A pool robot's handle is a hollow float that fills with water, so something inside must supply the lift. The robot's battery makes one side heavy, and the lift must favour that side.
- Net lift in water: at least 4.2 N, acting at least 70 mm from the handle's middle toward the battery.
- Room, symmetrical about the middle, in mm. At each distance x along the handle: distance from the pivot axis, then half thickness.
  - x 0: 242.5 to 271.5, 17.5
  - x 65: 234.5 to 268.5, 19.5
  - x 112: 202.5 to 263.5, 27.5
  - x 150: 195.5 to 258.5, 28.5
- The hollow has round shoulders. Nut pockets begin at x 201.
- The handle's two halves close over the core at mid thickness and are then welded.
- Permanently wet, to 2 m depth; 20,000 a year.

Lift that survives a flooded handle has to come from closed cells. I use closed-cell foam of about 0.1 g/cm³, foamed to shape in a shut mould, because the hollow is waisted and cut sheet would waste room.

The core follows the hollow with 0.2 mm to its walls, so it needs no fixing once the halves are closed. It parts at mid thickness, where the section is widest.

Its length sets the balance. It fills the battery's end to 198 mm from the middle, short of the nut pockets, passes through the narrow grip and stops 95 mm beyond the middle on the other side. That is about 0.54 litres: 0.54 x 0.9 x 9.81 = 4.8 N. The centre of lift comes out about 87 mm toward the battery. Filling the whole hollow would lift more, but with no bias at all.

The model, in build123d:

```python
"""Float core. Closed-cell foam"""

import functools
import math
from build123d import *

WALL = 2.5
FLOAT = [(0, 240, 274, 20), (45, 239, 273, 20), (65, 232, 271, 22), (87, 213, 269, 27), (112, 200, 266, 30), (150, 193, 261, 31), (205, 186, 252, 30)]
CORE_END = -95  # the foam fills the battery's side and the grip, so that the robot lies level


def brick(x0, x1, y0, y1, z0, z1):
    return Solid.make_box(abs(x1 - x0), abs(y1 - y0), abs(z1 - z0), Plane((min(x0, x1), min(y0, y1), min(z0, z1))))


def float_size(x, column):
    """A size of the float between its rows, on a curve that does not overshoot them."""
    rows = [(-r[0], *r[1:]) for r in FLOAT[:0:-1]] + FLOAT
    rates = [(b[column] - a[column]) / (b[0] - a[0]) for a, b in zip(rows, rows[1:])]
    slopes = [rates[0], *(2 * p * q / (p + q) if p * q > 0 else 0 for p, q in zip(rates, rates[1:])), rates[-1]]
    k = min(max(sum(r[0] <= x for r in rows) - 1, 0), len(rows) - 2)
    step = rows[k + 1][0] - rows[k][0]
    t = (x - rows[k][0]) / step
    return (1 + 2 * t) * (1 - t) ** 2 * rows[k][column] + t * (1 - t) ** 2 * step * slopes[k] + t * t * (3 - 2 * t) * rows[k + 1][column] + t * t * (t - 1) * step * slopes[k + 1]


def float_section(x, by, low):
    """Half a section of the float, drawn in by a wall: crowned, with broad round shoulders."""
    y0, y1, top = (float_size(x, c) + way * by * math.hypot(1, float_size(x + 0.5, c) - float_size(x - 0.5, c)) for c, way in ((1, 1), (2, -1), (3, -1)))
    r = 0.2 * (y1 - y0) + 3 - by / 2
    a, b, c, d = (x, y0 + 0.8, top - r - 1), (x, y0 + r + 1, top - 1), (x, y1 - r - 1, top - 1), (x, y1 - 0.8, top - r - 1)
    start, stop = (x, y0, low), (x, y1, low)
    shoulders = [Edge.make_bezier(p, (x, y, top - 1 - r / 3), (x, y + way * r / 3, top - 1.5), q) if way > 0 else Edge.make_bezier(p, (x, y + way * r / 3, top - 1.5), (x, y, top - 1 - r / 3), q) for p, q, y, way in ((a, b, y0 + 1.2, 1), (c, d, y1 - 1.2, -1))]
    return Wire([Edge.make_line(start, a), shoulders[0], Edge.make_bezier(b, (x, (y0 + y1) / 2, top + 0.4), c), shoulders[1], Edge.make_line(d, stop), Edge.make_line(stop, start)])


@functools.cache
def float_body(by, reach, low=0):
    """Half the float; X runs along it, Y away from the pivots."""
    return Solid.make_loft([float_section(reach * (k / 14 - 1), by, low) for k in range(29)])


with BuildPart() as core:
    add(float_body(WALL + 0.2, FLOAT[-1][0] - 7) & brick(CORE_END, 300, 0, 300, -1, 50))
    mirror(about=Plane.XY)

result = core.part
```
